- Turns a robot's upper arm from the shoulder, through a rod. Datum: shoulder axis and arm mid-plane, right negative.
- Drive: 250 mm reducer output facing −165 mm, twelve M16 bolts on a 190 mm circle, oil behind.
- Support: bearing with 120 mm bore, from −114 to −86 mm.
- Rod pin: 500 mm behind the axis. The rod's eye is centred on the mid-plane, 47 mm wide with its washers; the pin bears at 44 mm diameter on both sides.
- A trim weight of about 10 kg hangs 335 mm behind the axis.
- Travel: −20° (pin low) to +120°. Elastic blocks 128 mm ahead and behind end it; their tops lie 189 mm below the axis, from −124 to −184 mm.
- Load: 12 kN m peak. With the rod at 20° to the crank it carries 12 / (0.5 × sin 20°) = 70 kN.
- Quantity: 400 a year.

The difficulty is the sideways step: the drive is on the right, but the rod pulls in the mid-plane. A 45 mm web runs back from the hub, and a deep bridge carries the force across to a clevis. Web, bridge and clevis flow into one another, so I cast them as one piece in ductile iron.

The clevis holds the pin on both sides. Each cheek is 35 mm thick, so 35 kN on 44 × 35 mm presses with 23 MPa. Its 60 mm gap clears the eye and washers.

A 120.03 mm spigot on the hub grips the support bearing, which helps against the twist from the offset rod. O-ring grooves on both sides of the bolt circle keep the oil in. Flat-faced lobes beside the web meet the elastic blocks. The trim weight has a milled seat with four M16 threads underneath.

The part in build123d (millimetres):

```python
"""Crank."""

import functools
import math
from collections import namedtuple
from build123d import *

SHOULDER_UP = 815
CRANK = 500
DROOP_RANGE = (-20, 120)
DRAFT = 1.2
STOCK = 4
LEAD_IN = 0.8
TIGHT = 0.03
PITCH = {3: 0.5, 4: 0.7, 5: 0.8, 6: 1, 8: 1.25, 10: 1.5, 12: 1.75, 16: 2, 20: 2.5, 24: 3}
DRILL_POINT, PAD_CORNER = 140, 10
GROOVE_WIDE = 4.2
GROOVE_DEEP = 2.3
UP = (0, 0, 1)
DOWN = (0, 0, -1)
LEFT = (0, 1, 0)
RIGHT = (0, -1, 0)
SIDES = ((1, LEFT), (-1, RIGHT))


def seat(at, up):
    """The plane through a point with its Z along up."""
    return Plane(origin=at, x_dir=(0, 1, 0) if abs(up[0]) > 1e-6 else (1, 0, 0), z_dir=up)


def on(at, up, lift=0):
    return seat(at, up).location * Pos(0, 0, lift)


def spots(at, up, pattern):
    return [tuple(seat(at, up).from_local_coords(p)) for p in pattern]


def polar(radius, angle):
    return radius * math.cos(math.radians(angle)), radius * math.sin(math.radians(angle))


def turn_of(u, v, angle):
    return polar(math.hypot(u, v), math.degrees(math.atan2(v, u)) + angle)


def circle_of(pcd, count, start=None):
    return [polar(pcd / 2, (180 / count if start is None else start) + 360 * k / count) for k in range(count)]


def grid(dx, dy, nx=2, ny=2, centre=(0, 0)):
    return [(centre[0] + dx * (i - (nx - 1) / 2), centre[1] + dy * (j - (ny - 1) / 2)) for i in range(nx) for j in range(ny)]


Cut = namedtuple("Cut", "kind name places up d depth inner pitch cast", defaults=(0, 0, False))


def faced(name, at, up, d, inner=0, high=STOCK):
    """A round face: what stands up to high above it is taken off. inner: the opening in its middle."""
    return Cut("face", name, [at], up, d, high, inner)


def spigot(name, at, up, d, high, outer):
    """A round spigot that stands high above the face round it."""
    return Cut("spigot", name, [at], up, outer, high, d)


def pad(name, at, up, wide, long, high=STOCK):
    return Cut("pad", name, [at], up, (wide, long), high)


def bored(name, at, up, d, depth, cored=0, pattern=((0, 0),), cast=False):
    """A flat-bottomed bore with a lead-in. cored: the hole that is there before. cast: it is cast with stock on its wall and floor."""
    return Cut("bore", name, spots(at, up, pattern), up, d, depth, cored, cast=cast)


def grooved(name, at, up, ring):
    """The face groove of an O-ring of that bore."""
    return Cut("groove", name, [at], up, ring + 2 * GROOVE_WIDE, GROOVE_DEEP, ring)


def drilled(name, at, up, d, depth, pattern=((0, 0),)):
    return Cut("drill", name, spots(at, up, pattern), up, d, depth)


def reamed(name, at, up, d, depth, pattern=((0, 0),)):
    return Cut("ream", name, spots(at, up, pattern), up, d, depth)


def clamping(at, up, depth, pattern, d=9):
    """Through holes by which a casting is screwed to the mill's table"""
    return drilled("clamping holes", at, up, d, depth, pattern)


def tapped(name, at, up, d, depth, pattern=((0, 0),), pitch=None):
    return Cut("tap", name, spots(at, up, pattern), up, d, depth, 0, pitch or PITCH[d])


def gauge_hole(at, up, depth):
    """One of two holes across a joint: a gauge goes into both only at the angle from which the controller counts"""
    return reamed("gauge hole", at, up, 8, depth)


def point_of(d):
    return d / 2 / math.tan(math.radians(DRILL_POINT / 2))


def core_hole(cut):
    """Diameter and depth of the hole that is drilled for a tap."""
    return round((cut.d - cut.pitch) * 20) / 20, cut.depth + 2 * cut.pitch


def half_section(points):
    """A sketch on the XZ plane through (radius, z) corners, to revolve about Z."""
    return Face(Wire.make_polygon([(r, 0, z) for r, z in points]))


def cutter(cut):
    """What one machined feature takes away, about its own place."""
    if cut.kind == "pad":
        return prism(corners(-cut.d[0] / 2, cut.d[0] / 2, -cut.d[1] / 2, cut.d[1] / 2, PAD_CORNER), 0, cut.depth + 1, plan=True)
    r, inner, deep = cut.d / 2, cut.inner / 2, cut.depth
    if cut.kind == "face":
        points = [(0, 0), (r, 0), (r, deep + 1), (0, deep + 1)]
    elif cut.kind == "spigot":
        points = [(inner, 0), (r, 0), (r, deep + 1), (inner - LEAD_IN - 1, deep + 1), (inner, deep - LEAD_IN)]
    elif cut.kind == "bore":
        points = [(0, -deep), (r, -deep), (r, -LEAD_IN), (r + LEAD_IN, 0), (0, 0)]
    elif cut.kind == "groove":
        points = [(inner, -deep), (r, -deep), (r, 0), (inner, 0)]
    elif cut.kind in ("drill", "ream"):
        points = [(0, -deep - point_of(cut.d)), (r, -deep), (r, 1), (0, 1)]
    else:
        core, hole = core_hole(cut)
        points = [(0, -hole - point_of(core)), (core / 2, -hole), (core / 2, -deep), (r, -deep), (r, 1), (0, 1)]
    return Solid.revolve(half_section(points), 360, Axis.Z)


def machine(cuts):
    """Takes a list of machined features out of the part that is being built."""
    for kinds in (("face", "pad", "spigot"), ("bore", "groove"), ("drill", "ream", "tap")):
        tools = [on(at, cut.up) * cutter(cut) for cut in cuts if cut.kind in kinds for at in cut.places]
        if tools:
            add(tools, mode=Mode.SUBTRACT, clean=False)


def belt(circles, level, inset=0, plan=False):
    """The outline that runs anticlockwise round (u, v, radius) circles; a negative radius is a hollow.
    It lies in the side view at y = level, or in the plan at z = level."""
    circles = [(u, v, r - inset) for u, v, r in circles]

    def point(circle, angle):
        u, v = circle[0] + circle[2] * math.cos(angle), circle[1] + circle[2] * math.sin(angle)
        return (u, v, level) if plan else (u, level, v)

    if len(circles) == 1:
        return Wire([Edge.make_circle(circles[0][2], seat(point((*circles[0][:2], 0), 0), UP if plan else RIGHT))])
    pairs = list(zip(circles, circles[1:] + circles[:1]))
    normals = [math.atan2(b[1] - a[1], b[0] - a[0]) - math.acos((a[2] - b[2]) / math.dist(a[:2], b[:2])) for a, b in pairs]
    edges = []
    for k, (a, b) in enumerate(pairs):
        turn = (normals[k] - normals[k - 1]) % math.tau - (math.tau if a[2] < 0 else 0)
        edges.append(Edge.make_three_point_arc(*(point(a, normals[k - 1] + turn * f) for f in (0, 0.5, 1))))
        edges.append(Edge.make_line(point(a, normals[k]), point(b, normals[k])))
    return Wire(edges)


def corners(u0, u1, v0, v1, r):
    return [(u0 + r, v0 + r, r), (u1 - r, v0 + r, r), (u1 - r, v1 - r, r), (u0 + r, v1 - r, r)]


def slab(circles, lo, hi, widest=0, edge=0, plan=False, draft=DRAFT):
    """A body of that outline from lo to hi, drafted away from its widest level, with its free ends rounded."""
    widest = min(max(widest, lo), hi)
    levels = sorted({lo, widest, hi})
    solid = Solid.make_loft([belt(circles, v, abs(v - widest) * math.tan(math.radians(draft)), plan) for v in levels], ruled=True)
    rims = [e for v in levels if v != widest for e in solid.edges().filter_by_position(Axis.Z if plan else Axis.Y, v - 0.01, v + 0.01)]
    return solid.fillet(edge, rims) if edge else solid


def oversize(circles, by=0.3):
    return [(u, v, r + by) for u, v, r in circles]


def prism(circles, lo, hi, plan=False):
    return Solid.extrude(Face(belt(circles, lo, plan=plan)), Vector(UP if plan else LEFT) * (hi - lo))


Reducer = namedtuple("Reducer", "output bore long body gap flange flange_from flange_to case_pcd case_screws case_screw out_pcd out_screws out_screw")
ARM_REDUCER = Reducer(250, 50, 125, 290, 15, 350, 80, 110, 322, 16, 12, 190, 12, 16)


def output_screws(reducer):
    return circle_of(reducer.out_pcd, reducer.out_screws)


CHEEK_IN = 190
LEDGE = 590
HUB_FACE, HUB_RECESS = 170, 5
OUTPUT_Y = HUB_FACE - HUB_RECESS
Buffer = namedtuple("Buffer", "long wide high out")  # out: from its joint's axis to its middle
ELBOW_BUFFER = Buffer(120, 60, 36, 128)
STOP_GAP = 0.5
LOBE, LOBE_AT, LOBE_CORNER = 28, (10, 44), 8  # from the middle of its buffer's top
ELBOW_GAUGE = 280
LOBE_END = CHEEK_IN - 8


def stop_lobes(limits, buffer):
    """The outlines of a hub's two lobes, each with its large circle first. A lobe's flat meets its buffer just past the end of the range."""
    top = LEDGE + buffer.high - SHOULDER_UP
    heel, toe = ((buffer.out + way * (buffer.long / 2 - 3), top + LOBE_CORNER, LOBE_CORNER) for way in (-1, 1))
    return [[(*turn_of(way * x, z, limit + way * STOP_GAP), r) for x, z, r in ((buffer.out + LOBE_AT[0], top + LOBE_AT[1], LOBE), *(heel, toe)[::way])]
            for way, limit in ((1, limits[1]), (-1, limits[0]))]


def lobe_middles(lobes):
    return [lobe[0][:2] for lobe in lobes]


def lobe_bodies(lobes, lo, hi):
    return [slab(oversize(lobe, 0.5), lo, hi, edge=3) for lobe in lobes]


ELBOW_LOBES = stop_lobes(DROOP_RANGE, ELBOW_BUFFER)
EAR_FACE = -114
STEADY_BEARING = (120, 180, 28)  # 6024, between crank and lower arm
HUB_RINGS = (150, 220)  # O-rings inside and outside the reducer's through bolts
PIN_SEAT = 44
KEEPER = (31, 0)
CLEVIS_IN = 30
CLEVIS_OUT = 65


def clevis_cuts(x):
    return [*(cut for s, up in SIDES for cut in (faced("clevis", (x, s * CLEVIS_OUT, 0), up, 96), bored("pin seat", (x, s * CLEVIS_OUT, 0), up, PIN_SEAT, CLEVIS_OUT - CLEVIS_IN + 1))),
            tapped("keeper screw", (x, CLEVIS_OUT, 0), LEFT, 8, 17, [KEEPER])]


CRANK_IN, WEIGHT_SEAT = -122, (-335, -22, -94)
WEB_TIP, WEB_HEEL = (-375, -20, 26), (-300, -58, 26)  # they clear the ledge that carries the elastic blocks, 225 below the axis, when the rear block is squeezed by half
BRIDGE = [(-412, -68, 22), (-258, -68, 22)]
WEIGHT_PATTERN, WEIGHT_PAD = grid(70, 110), (116, 156)
WEIGHT_BOLTS = tapped("counterweight bolts", WEIGHT_SEAT, DOWN, 16, 28, WEIGHT_PATTERN)
CRANK_CLAMPS = [clamping((0, -LOBE_END, 0), RIGHT, 66, [*lobe_middles(ELBOW_LOBES), (80, -145), (-195, 20), (-100, -130)]),
                clamping((0, CLEVIS_OUT, 0), LEFT, 40, [(-425, 4)]), clamping((0, -CLEVIS_OUT, 0), RIGHT, 40, [(-425, -4)]),
                clamping(WEIGHT_SEAT, DOWN, 56, grid(156, 80, centre=(0, 14)))]
CRANK_CUTS = [
    faced("hub", (0, -HUB_FACE, 0), RIGHT, 300, 70),
    bored("output seat", (0, -HUB_FACE, 0), RIGHT, ARM_REDUCER.output, HUB_RECESS, 70),
    *(grooved("O-ring groove", (0, -OUTPUT_Y, 0), RIGHT, ring) for ring in HUB_RINGS),
    tapped("reducer bolts", (0, -OUTPUT_Y, 0), RIGHT, 16, 30, output_screws(ARM_REDUCER)),
    faced("spigot end", (0, EAR_FACE + STEADY_BEARING[2], 0), LEFT, 150, 70),
    spigot("steady bearing seat", (0, EAR_FACE, 0), LEFT, STEADY_BEARING[0] + TIGHT, STEADY_BEARING[2], 150),
    *clevis_cuts(-CRANK), gauge_hole((-ELBOW_GAUGE, 3 - HUB_FACE, 0), RIGHT, 16),
    pad("counterweight seat", WEIGHT_SEAT, DOWN, WEIGHT_PAD[0] + 16, WEIGHT_PAD[1] + 30), WEIGHT_BOLTS, *CRANK_CLAMPS]


def crank_web():
    front = lobe_middles(ELBOW_LOBES)[0]
    return [(0, 0, 184), (*front, LOBE - 3), (-10, 10, 172), WEB_TIP, WEB_HEEL]


@functools.cache
def crank_skin():
    with BuildPart() as skin:
        add(slab(crank_web(), 3 - HUB_FACE, CRANK_IN, edge=8))
        add(slab([(0, 0, 144)], -HUB_FACE - STOCK, 10 - HUB_FACE))
        add(slab([(0, 0, 69)], CRANK_IN - 5, EAR_FACE + STEADY_BEARING[2] + STOCK, CRANK_IN - 5))
        add(lobe_bodies(ELBOW_LOBES, -LOBE_END, CRANK_IN))
        add(slab(BRIDGE, -136, 66, edge=8))
        add(slab([(-404, -62, 18), (-260, -62, 18), (-260, -34, 18), (*WEB_TIP[:2], 22)], CRANK_IN - 8, -88, CRANK_IN, edge=6))
        x, y, z = WEIGHT_SEAT
        add(slab(corners(x - WEIGHT_PAD[0] / 2, x + WEIGHT_PAD[0] / 2, z - STOCK, z + 20, 4), y - WEIGHT_PAD[1] / 2, y + WEIGHT_PAD[1] / 2))
        add(slab([(-CRANK, 0, 55), (-415, -32, 44), (-285, -62, 22)], 2 - CLEVIS_OUT, CLEVIS_OUT - 2, edge=8))
        add(slab([(-CRANK, 0, 44)], -CLEVIS_OUT - STOCK, CLEVIS_OUT + STOCK))
    return skin.part


@functools.cache
def crank_rooms():
    """The gap of the clevis, and the hole through the hub."""
    return [prism([(-570, -80, 10), (-455, -80, 10), (-412, -68, -24), (-250, -34, 10), (-250, 70, 10), (-570, 70, 10)], -CLEVIS_IN, CLEVIS_IN),
            prism([(0, 0, 38)], -HUB_FACE - STOCK, EAR_FACE + STEADY_BEARING[2] + STOCK)]


blank = crank_skin()
cuts = CRANK_CUTS
rooms = crank_rooms()

with BuildPart() as piece:
    add(blank, clean=False)
    for room in rooms:
        add(room, mode=Mode.SUBTRACT, clean=False)
    machine(cuts)

result = piece.part
```
